In each front hub of a small patrol car, two sealed 6204 ball bearings run on a fixed 20 mm spindle. Something must keep their inner rings apart while an M16 nut clamps the stack with up to 20 kN. Taking the inboard bearing's outboard face as zero, the outboard bearing begins at 28 mm, and the hub's shoulders hold the outer rings at exactly the same distance. The inner rings are 28.6 mm across at their faces. The hub turns round the part with a 41 mm bore. Damp may get in over the years. The yearly need is 120.

Length is what counts here. If the part is shorter than the distance between the hub's shoulders, the nut draws the inner rings together and loads the balls sideways. So it is a plain sleeve, turned and faced to 28 mm +0.05/+0.02. A general tolerance of ±0.2 mm won't do, and 20 kN alone squeezes the part by 0.01 mm. The hub's shoulders must in turn be held to 28 mm 0/−0.05, so that the part is always the longer, by 0.1 mm at most. The outboard bearing is pressed in by both rings at once, until its inner ring meets the part.

The outside is 28 mm, just under the inner ring's 28.6 mm, so it backs the ring almost fully and stays clear of the seal. The 20.2 mm bore slips over the spindle without play that matters. The inner ring's own rounded corner, up to 1.5 mm, and the part's outer 0.5 mm chamfer leave each end bearing from 23 to 27 mm, on about 157 mm². So 20 kN presses with 127 N/mm², two thirds of the 190 N/mm² that stainless 303 bears at least before it yields. That steel turns cleanly and needs no coating, whose thickness would otherwise count in the length.

CAD program (CadQuery, mm):

```python
"""Bearing spacer."""

import cadquery as cq

HUB_BACK = -19
HUB_SEAT = 37
BEARING = (20, 47, 14)
SPACER_D = 28
SPACER_BORE, BEARING_GAP = BEARING[0] + 0.2, HUB_SEAT - HUB_BACK - 2 * BEARING[2]
outside = SPACER_D
bore = SPACER_BORE
length = BEARING_GAP
edge = 0.5

result = (
    cq.Workplane("XY")
    .circle(outside / 2)
    .circle(bore / 2)
    .extrude(length)
)
if edge:
    result = result.edges("%CIRCLE").chamfer(edge)
```
